Behind a drawer's front sheet runs a 5 mm wide slot, open at top and bottom; the drawer's box begins on its other side. A removable shield stands in this slot on two feet. We need a piece in the middle of the slot that joins front and box, closes the slot round the drawer's handle and guides the feet. 800 a year.

Datum: the drawer's centreline and lower edge.
- Box wall: top at 58.5 mm.
- Feet: tongues 45 mm wide, centred at x = ±95, reaching down to 34 mm. They are dropped in by hand from above, without looking closely.
- Handle with its strap passes through the slot: 94.1 mm wide, from 9 to 51 mm high.

The drawer is pulled with 15 N. Buffer runs into the slot and must drain at the feet. Front and box are painted steel.

The gap is 5 mm, so the simplest spacer is a flat 5 mm steel plate, laser-cut to outline. It is welded between front and box and coated with them: first dip-primed by electrophoresis, then powder-coated. Powder alone hardly gets further into a 5 mm slot than the slot is wide, and buffer would rust the bare steel beyond. A folded sheet would need several bends and would hold liquid.

It is 143 mm wide. The tongues' inner edges are 72.5 mm from the centre, so each passes with 1 mm of play, and the two together keep the shield central. Beyond them the slot stays open below and drains.

The upper corners slope in by 7 mm over the top 16 mm. A shield set down a few millimetres off centre slides into place. Below the slope, 8.5 mm of straight edge guide the seated tongues.

The handle's window is 96.6 × 43.6 mm, about 1 mm clear all round. It leaves 6.7 mm of steel above, 8.2 mm below and at least 19 mm at each side, so the plate remains one closed ring round the handle.

The model, in CadQuery:

```python
"""Drawer spacer. Shuts the slot round the handle; its shoulders lead the shield's tongues to their places.

The drawer's lower edge is at z = 50, its centreline at x = 0.
"""

import cadquery as cq

T = 1.5
HANDLE_CUT = (88.6, 42.6)
HANDLE_LIP = 10
DRAWER_Y = (11.5, 248)
DRAWER_Z = (50, 112)
SLOT = 5  # between the drawer's front and its box: it takes the shield's tongues, and is open below
RIM_SEAL_SET = 2
RIM = DRAWER_Z[1] - T - RIM_SEAL_SET
SHOE_X = 95
SHOE_W = 45

PULL_CUT = (0, DRAWER_Y[0] - T, 75 + HANDLE_LIP / 2)


def pull_way():
    """Room for the handle and its strap, behind the drawer's front."""
    return (
        cq.Workplane("XZ", origin=PULL_CUT)
        .rect(HANDLE_CUT[0] + 8, HANDLE_CUT[1] + 1)
        .extrude(-SLOT - 2 * T)
        .edges("|Y")
        .fillet(2)
    )


x = SHOE_X - SHOE_W / 2 - 1
spacer = (
    cq.Workplane("XZ", origin=(0, DRAWER_Y[0], 0))
    .polyline([(-x, DRAWER_Z[0]), (x, DRAWER_Z[0]), (x, RIM - 16), (x - 7, RIM), (7 - x, RIM), (-x, RIM - 16)])
    .close()
    .extrude(-SLOT)
    .cut(pull_way())
)

result = spacer
```
